Each long edge of a wire shelf has two horizontal 6.35 mm steel rods, about 844 mm long, with one axis 25.4 mm above the other, and this piece ties them together so that they work as one beam. Measured from the middle of the rods, 42 deck wires of 3.8 mm diameter pass at right angles just under the upper rod, the first pair at ±9.8 mm and the rest every 19.6 mm out to ±401.8 mm, and the piece has to miss them all. The edge may carry 1,180 N evenly spread, in a store that is wiped damp, and 20,000 pieces are needed a year.

One bent wire can form the whole web and be resistance welded to the rods at every crest. It is 4 mm S355 wire, shaped on a wire former with a single 6 mm centreline radius, then plated with the shelf.

The rods leave 19.05 mm between their faces, and the zigzag fills that exactly, so each crest touches. Upper crests come every 58.8 mm, three deck-wire pitches. Each upper crest falls midway between two deck wires, which clear the sloping wire by 0.3 mm.

The slopes stand at about 30°. At the end of the beam the shear is 590 N, so a diagonal carries 590/sin 30° = 1,180 N, or 94 MPa on 12.6 mm². The ends turn level and run on 4 mm past the last crest position along the upper rod, which braces the last bay. The piece is 831 mm long between its end faces.

The part in CadQuery (millimetres):

```python
"""Long zigzag."""

from math import asin, atan2, hypot, tan
import cadquery as cq

ROD_D = 6.35
ROD_SPACING = 25.4
ZIG_D, ZIG_PITCH = 4, 58.8
ZIG_TAIL = 4  # the ends run on up to the upper rod and lie along it, which braces the last bay
LONG_CRESTS = 15


def spread(count, pitch):
    return [(k - (count - 1) / 2) * pitch for k in range(count)]


def bent(corners, radius):
    return cq.Wire.makePolygon([cq.Vector(*p) for p in corners]).fillet(radius)


def zigzag(crests, gap, d):
    """Corners, from crest to crest, and bend radius of a wire that fills the gap between two rods."""
    run, radius = ZIG_PITCH / 2, 1.5 * d
    rise = gap - d - 2 * radius
    peak = run / 2 * tan(atan2(rise, run) + asin(2 * radius / hypot(run, rise)))
    return [(x, 0, peak * (-1) ** k) for k, x in enumerate(spread(2 * crests - 1, run))], radius


def edge_zigzag_path(crests):
    corners, radius = zigzag(crests, ROD_SPACING - ROD_D, ZIG_D)
    (x, _, peak), top = corners[-1], (ROD_SPACING - ROD_D - ZIG_D) / 2
    knee, end = x - (1 - top / peak) * ZIG_PITCH / 4, x + ZIG_TAIL
    return bent([(-end, 0, top), (-knee, 0, top), *corners[1:-1], (knee, 0, top), (end, 0, top)], radius)


def long_zigzag_path():
    return edge_zigzag_path(LONG_CRESTS)


path = long_zigzag_path()
d = ZIG_D

result = cq.Workplane("YZ", origin=path.startPoint().toTuple()).circle(d / 2).sweep(path)
```
